Please design the bracket that ties two slotted profiles together in their inside corner; we need 200,000 a year. Measure everything from the corner where the two profile faces meet at 90 degrees.

Each face is 45 mm wide with a central slot, 10.2 mm at the mouth. An M8 x 14 screw (flange 17.8 mm, head 4.4 mm high) goes into each slot at 22.5 mm, give or take 4. The slot's floor is 12 mm deep, and the nut stays 3 mm below the face.

Each screw clamps with 12.8 kN and drags the part round with 14 Nm while it turns. The part must stay centred within 0.3 mm. In use, 1,000 N acts at one screw, square to that face, either way.

Fitters sometimes mount it on flat plate, with only hand tools. A push-on dirt cap, not yet drawn, will close the open side. Indoors, dry. Limits: 50 g, 50 mm along each face, square within 0.3 degrees.

Squareness and volume together point to a pressure die casting in A380 whose die opens along the bisector of the legs. Both mounting faces then release without draft, and the screw slots need no slides, because the die halves meet on a diagonal through each.

The screws need the middle, so two gussets, 3 mm at the rim, stand at the edges and carry the load between the 4 mm legs. With that leg the screw ends 10 mm deep, 2 mm off the floor. The slots are 9 mm wide and 23.5 mm long at the seam, which covers the shift.

Two lugs a leg, 9.8 mm wide at the face, leave 0.2 mm of play a side in the mouth and take the screw's drag. They reach in 2.5 mm, clear of the nut. Their roots sit in recesses, so pliers can snap them off for flat plate.

Tapered grooves, 0.7 mm deep at the rim, give the cap's tongues a place to wedge. At 42 mm a leg it weighs 44 g.

The part in FreeCAD (millimetres):

```python
"""Bracket."""

from math import cos, radians, sqrt, tan

import FreeCAD as App
import Part
from FreeCAD import Vector

MOUTH = 10.2  # of slot B10
LEG = 42  # the mounting faces are x = 0 and z = 0
WIDTH = 42  # at the rim; it lies within the profile's face
WALL = 4
TIP = 4.5  # the flat at the end of each leg
GUSSET = 3  # at the rim
OUTER_DRAFT = 1
INNER_DRAFT = 2
HEEL_R = 1.5
TIP_R = 1
GATE_TRIM = 0.15  # off the lying leg's tip radius, where the gates are sheared flush
SHOULDER_R = 2
POCKET_R = 0.8
EDGE_R = 0.5
LUG_PLACES = 3.5, 40  # of their roots, from the heel
LUG_WIDTH = MOUTH - 0.3
LUG_HEIGHT = 2.5
LUG_THICKNESS = 2
LUG_SINK = 1  # the root lies under the face, so a lug broken off for mounting across a slot leaves no stub
LUG_DRAFT = 3
LUG_R = 0.3
RELIEF = 1.5  # the gap round each root
RELIEF_DRAFT = 5
RELIEF_R = 1.5
SLOT_FROM, SLOT_TO = 10, 33.5  # from the heel; half a grid lies between
SLOT_WIDTH = 9  # at the seam: ISO 273 for M8
SLOT_R = 1.5
SLOT_DRAFT = 6  # about 3.3 along the draw
SEAM_ANGLE = 12  # the die halves shut on a diagonal through each slot
SEAM_STEP = 0.1  # and leave a ledge there on the side walls
GROOVE_LENGTH = 16.5
GROOVE_MOUTH, GROOVE_END = 4.5, 2.5
GROOVE_DEPTH = 0.7  # at the rim
GROOVE_DRAFT = 3
GROOVE_END_R = 1
GROOVE_FLOOR_R = 0.3
FIELD_WIDTH, FIELD_HEIGHT = 8, 26
FIELD_Y, FIELD_Z = 11.5, 24.5
FIELD_SEAM = 0.2
FIELD_RISE = 0.05  # of the seam
FIELD_BEVEL = 50  # over 45, so that the seam's flanks leave the die
RUN_OUT = 1  # how far a cut goes past the face that it opens
RIM_MIDDLE = (LEG + TIP) / 2
RIM = App.Placement(Vector(RIM_MIDDLE, 0, RIM_MIDDLE), App.Rotation(Vector(0, 1, 0), 45))
DRAW = RIM.Rotation.multVec(Vector(0, 0, 1))
BISECTOR = RIM.Rotation.multVec(Vector(1, 0, 0))  # the normal of the plane between the legs
GATE_FLAT = App.Placement(Vector(LEG - TIP_R, 0, TIP_R) + BISECTOR * (TIP_R - GATE_TRIM), RIM.Rotation)
SEAM = App.Placement(Vector((SLOT_FROM + SLOT_TO) / 2, 0, WALL / 2), App.Rotation(Vector(0, 1, 0), -SEAM_ANGLE))


def farthest(edges, way):
    """The edges whose centres lie farthest along a direction."""
    reach = max(e.CenterOfMass.dot(way) for e in edges)
    return [e for e in edges if e.CenterOfMass.dot(way) > reach - 0.001]


def drafted(points, width, draft):
    """A profile in XZ as a block with drafted sides, which has its nominal width at the rim."""
    half, lean = width / 2, LEG * tan(radians(draft))
    corners = [
        Vector(-LEG, -half - lean, LEG),
        Vector(-LEG, half + lean, LEG),
        Vector(-LEG, half - lean, -LEG),
        Vector(-LEG, lean - half, -LEG),
    ]
    slab = Part.Face(Part.makePolygon(corners + corners[:1])).extrude(Vector(2 * LEG, 0, 0))
    slab.Placement = RIM
    profile = [Vector(x, -WIDTH, z) for x, z in points]
    block = Part.Face(Part.makePolygon(profile + profile[:1])).extrude(Vector(0, 2 * WIDTH, 0))
    return block.common(slab)


def rounded(length, width, radius):
    """The outline of a rounded rectangle."""
    x, y = length / 2 - radius, width / 2 - radius
    corners = [
        Part.makeCircle(radius, Vector(cx, cy, 0), Vector(0, 0, 1), start, start + 90)
        for cx, cy, start in ((x, y, 0), (-x, y, 90), (-x, -y, 180), (x, -y, 270))
    ]
    edges = []
    for corner, following in zip(corners, corners[1:] + corners[:1]):
        edges += [corner, Part.makeLine(corner.Vertexes[-1].Point, following.Vertexes[0].Point)]
    return Part.Wire(edges)


def tapered(frame, length, width, radius, travel, draft):
    """A rounded rectangle that widens by its draft as it travels."""
    wires = []
    for way in (Vector(0, 0, 0), travel):
        grown = way.Length * tan(radians(draft))
        wire = rounded(length + 2 * grown, width + 2 * grown, radius + grown)
        wire.Placement = App.Placement(way, App.Rotation()) * frame
        wires.append(wire)
    return Part.makeLoft(wires, True, True)


def roots(place):
    """The frames of the roots of a pair of lugs, one on each leg, square to the draw."""
    return [App.Placement(Vector(x, 0, z), RIM.Rotation) for x, z in ((place, LUG_SINK), (LUG_SINK, place))]


def reliefs(place):
    """The recesses in which a pair of lugs stands; at the heel they run into one."""
    frames = roots(place)
    length, apart = LUG_THICKNESS + 2 * RELIEF, (place - LUG_SINK) * sqrt(2)
    if apart < length:
        middle = (place + LUG_SINK) / 2
        frames = [App.Placement(Vector(middle, 0, middle), RIM.Rotation)]
        length += apart
    cuts = []
    for frame in frames:
        cut = tapered(frame, length, LUG_WIDTH + 2 * RELIEF, RELIEF_R, DRAW * -(WALL + RUN_OUT), RELIEF_DRAFT)
        cuts.append(cut.makeFillet(POCKET_R, farthest(cut.Edges, DRAW)))
    return Part.makeCompound(cuts)


def lugs(place):
    """A pair of lugs, whose rounded ends lead into the profiles' slots."""
    reach = (LUG_SINK + LUG_HEIGHT - LUG_R) * sqrt(2) + LUG_R - LUG_THICKNESS / 2
    length = reach / (1 - tan(radians(LUG_DRAFT))) + LUG_R
    pair = []
    for frame in roots(place):
        lug = tapered(frame, LUG_THICKNESS, LUG_WIDTH, 2 * LUG_R, DRAW * -length, -LUG_DRAFT)
        pair.append(lug.makeFillet(LUG_R, farthest(lug.Edges, DRAW * -1)))
    return Part.makeCompound(pair)


def wedge():
    """The bracket's outer form."""
    heel, tips, shoulders = [(0, 0)], [(LEG, 0), (0, LEG)], [(LEG, TIP), (TIP, LEG)]
    body = drafted([*heel, tips[0], *shoulders, tips[1]], WIDTH, OUTER_DRAFT)
    for corners, radius in ((shoulders, SHOULDER_R), (tips, TIP_R), (heel, HEEL_R)):
        middles = [Vector(x, 0, z) for x, z in corners]
        edges = [e for e in body.Edges if any(e.CenterOfMass.isEqual(m, 0.001) for m in middles)]
        body = body.makeFillet(radius, edges)
    # the edges round the near and the far face
    body = body.makeFillet(EDGE_R, [e for e in body.Edges if abs(e.CenterOfMass.y) > 1])
    gate = Part.makeBox(TIP_R, WIDTH, 2 * TIP_R, Vector(0, -WIDTH / 2, -TIP_R))
    gate.Placement = GATE_FLAT
    body = body.cut(gate)
    for place in LUG_PLACES:
        pair = lugs(place)
        body = body.cut(reliefs(place)).fuse(pair)
        middles = [e.CenterOfMass for e in farthest(pair.Edges, DRAW)]
        edges = [e for e in body.Edges if any(e.CenterOfMass.isEqual(m, 0.001) for m in middles)]
        body = body.makeFillet(LUG_R, edges)
    return body


def pocket():
    """The room between legs and gussets."""
    end = WALL + LEG
    room = drafted([(WALL, WALL), (end, WALL), (end, end), (WALL, end)], WIDTH - 2 * GUSSET, INNER_DRAFT)
    return room.makeFillet(POCKET_R, room.Edges)


def slots(inner):
    """Both screw slots on the inner or the outer side of the seam, from which they widen."""
    length = (SLOT_TO - SLOT_FROM) / cos(radians(SEAM_ANGLE))
    width, way = (SLOT_WIDTH + 2 * SEAM_STEP, 1) if inner else (SLOT_WIDTH, -1)
    cut = tapered(SEAM, length, width, SLOT_R, Vector(0, 0, way * (WALL + RUN_OUT)), SLOT_DRAFT)
    return Part.makeCompound([cut, cut.mirror(Vector(0, 0, 0), BISECTOR)])


def grooves():
    """Both cap grooves, from the middle of the rim toward the corner."""
    floor = RIM * App.Placement(
        Vector(0, WIDTH / 2 - GUSSET + GROOVE_DEPTH, 0), App.Rotation(Vector(1, 0, 0), -90 - GROOVE_DRAFT)
    )
    mouth, end = GROOVE_MOUTH / 2, GROOVE_END / 2
    corners = [
        Vector(-mouth, -RUN_OUT, 0),
        Vector(mouth, -RUN_OUT, 0),
        Vector(end, GROOVE_LENGTH, 0),
        Vector(-end, GROOVE_LENGTH, 0),
    ]
    cut = Part.Face(Part.makePolygon(corners + corners[:1])).extrude(Vector(0, 0, -GROOVE_DEPTH - RUN_OUT))
    ends = [e for e in cut.Edges if e.CenterOfMass.y > GROOVE_LENGTH - 0.01 and abs(e.CenterOfMass.x) > 0.01]
    cut = cut.makeFillet(GROOVE_END_R, ends)
    cut = cut.makeFillet(GROOVE_FLOOR_R, farthest(cut.Edges, Vector(0, 0, 1)))
    cut.Placement = floor
    return Part.makeCompound([cut, cut.rotated(RIM.Base, DRAW, 180)])


def field():
    """The fine seam round the marking field."""
    blocks = []
    for inset, bevel in ((0, FIELD_BEVEL), (FIELD_SEAM, -FIELD_BEVEL)):
        wires = []
        for rise in (0, FIELD_RISE):
            shrink = inset + rise * tan(radians(bevel))
            y, z = FIELD_WIDTH / 2 - shrink, FIELD_HEIGHT / 2 - shrink
            corners = [
                Vector(WALL + rise, FIELD_Y + dy, FIELD_Z + dz) for dy, dz in ((-y, -z), (y, -z), (y, z), (-y, z))
            ]
            wires.append(Part.makePolygon(corners + corners[:1]))
        blocks.append(Part.makeLoft(wires, True, True))
    return blocks[0].cut(blocks[1])


bracket = wedge().cut(pocket())
# the edges round the pocket's opening, over the rim and both shoulders
opening = [
    e
    for e in bracket.Edges
    if e.CenterOfMass.x + e.CenterOfMass.z > LEG + WALL - 0.1
    and abs(e.CenterOfMass.y) < WIDTH / 2 - GUSSET + 0.1
]
bracket = bracket.makeFillet(EDGE_R, opening)
bracket = bracket.cut(slots(inner=True))
bracket = bracket.cut(slots(inner=False))
bracket = bracket.cut(grooves())
bracket = bracket.fuse(field()).removeSplitter()

result = bracket
Part.show(result)
```
